Each arm of a folding quadcopter turns on two 4.8 mm trunnions of nylon with 30% glass fibre, one up, one down. Design the bearing for them, the same for both: 16,000 a year.

It sits in a hexagonal hole, 7.4 mm across flats with 1 mm corner radii, in a sheet 1.5 or 1.6 mm thick. On the arm's side there is 1.1 mm between the sheet and the hub that carries the trunnion. An O-ring of 8 mm bore and 1.5 mm cord sits round that hub and must rub on your part, not on the sheet. The trunnion ends 1.4 mm beyond the sheet's near face, with a 0.5 mm chamfer.

The arm swings up to 100 degrees by hand, a few times a day. Motor thrust presses the trunnion sideways with up to 32 N. Running play should be about 0.1 mm, because the long arm magnifies it at the motor.

Slow turning under light load suits acetal, which needs no grease against a nylon trunnion. The trunnion's glass fibres wear acetal, but each swing slides only 4 mm. Between the chamfers 1.4 mm of length bears, so the pressure is 32 / (4.8 x 1.4) = 4.8 MPa.

A hexagon, 7.48 mm across flats, presses into the hole by 0.08 mm and can't turn, so the trunnion slides in the bore. It is as long as the thinner sheet, 1.5 mm, and has a small chamfer to start it.

A 12 mm flange, 1 mm thick, carries the O-ring, whose outside is 11 mm when free, and leaves 0.1 mm to the hub. It also lengthens the bore from 1.5 to 2.5 mm.

The bore is moulded undersize and reamed to 5.0 mm, because a moulded hole alone wouldn't hold the play. Pressing in closes it by an estimated 0.1 mm, which leaves 0.1 mm of play. A 0.5 mm lead-in on the flange side guides the trunnion in.

The model, in FreeCAD:

```python
"""Pivot bush. The flange lies under z = 0, the hexagon is pressed into a plate."""

import math

import FreeCAD as App
import Part
from FreeCAD import Vector

PLATE = 1.5
ROUTED = 1  # least inside radius of a routed plate
BUSH_HOLE_AF, BUSH_BORE = 7.4, 5
BUSH_AF = BUSH_HOLE_AF + 0.08  # pressed into its plate
BUSH_FLANGE_D, BUSH_FLANGE = 12, 1
LEAD_IN = 0.5
EDGE = 0.3


def hexagon(across_flats, height):
    radius = across_flats / 2 / math.cos(math.radians(30))
    points = [
        Vector(radius * math.cos(math.radians(a)), radius * math.sin(math.radians(a)), 0)
        for a in range(0, 360, 60)
    ]
    prism = Part.Face(Part.makePolygon(points + points[:1])).extrude(Vector(0, 0, height))
    corners = [e for e in prism.Edges if abs(e.CenterOfMass.z - height / 2) < 1e-6]
    return prism.makeFillet(ROUTED, corners)  # the router's corner


bore = BUSH_BORE

bush = hexagon(BUSH_AF, PLATE)
bush = bush.makeChamfer(EDGE, [e for e in bush.Edges if abs(e.CenterOfMass.z - PLATE) < 1e-6])
bottom = Vector(0, 0, -BUSH_FLANGE)
bush = bush.fuse(Part.makeCylinder(BUSH_FLANGE_D / 2, BUSH_FLANGE, bottom)).removeSplitter()
bush = bush.cut(Part.makeCylinder(bore / 2, BUSH_FLANGE + PLATE, bottom))
bush = bush.cut(Part.makeCone(bore / 2 + LEAD_IN, bore / 2, LEAD_IN, bottom))

result = bush
Part.show(result)
```
